- Lets the user screw a thin rotor cover on and off by hand, with about 500 N mm.
- Datum: the cover's upper face, on the rotor axis; mm.
- Cover: aluminium sheet 1 thick with a 12.06 hole, flat out to radius 18.7. The knob stays on it for good.
- Rotor nut below: top face 5 below the datum, a ring from 9 to 12 diameter; M8 x 1.25 thread, open for at least 20.
- Tightening must not bend the cover.
- The machine's lid leaves 15 free above the datum.
- Spins at 14,000 rpm, so it must be round; washed and autoclaved at 121 °C.
- 4,000 a year.

A round part with a thread and a true seat is a turning job. I use 6061-T6, which is light on a fast rotor and stands the autoclave, anodised black.

The head is a disc 37 mm across and 3.5 mm high, as wide as the cover's flat allows. At 500 N mm the fingers push with 27 N at its edge.

A 12 mm shank passes through the cover. Its metal is staked over below into a collar 13.4 mm across, so no loose fastener spins with the rotor.

The stem goes on to a shoulder 5 mm below the cover's top, which lands on the nut. Tightening therefore loads the stem and the nut, and the sheet isn't drawn down. Below a 2 mm relief the M8 thread runs to 13 mm depth. The disc's edge is smooth, which is its weak point with wet gloves.

The model, in CadQuery:

```python
"""Cover knob."""

import cadquery as cq

ROTOR_THREAD = 8
COVER_T = 1
STEM_D = 12
STEM_SEAT = 5
STEM_L = 13
COVER_HEAD, STAKE_R, STAKE_T = [(0, 3.5), (17.5, 3.5), (18.5, 2.5), (18.5, 0), (STEM_D / 2, 0)], STEM_D / 2 + 0.7, 0.7
COVER_STEM = [(STEM_D / 2 - 0.5, -STEM_SEAT), (3.1, -STEM_SEAT), (3.1, -STEM_SEAT - 2), (ROTOR_THREAD / 2, -STEM_SEAT - 2),
              (ROTOR_THREAD / 2, 0.8 - STEM_L), (ROTOR_THREAD / 2 - 0.8, -STEM_L), (0, -STEM_L)]
profile = [*COVER_HEAD, (STEM_D / 2, -COVER_T), (STAKE_R, -COVER_T), (STAKE_R, -COVER_T - STAKE_T), (COVER_STEM[0][0], -COVER_T - STAKE_T), *COVER_STEM]

result = cq.Workplane("XZ").polyline(profile).close().revolve(360, (0, 0), (0, 1))
```
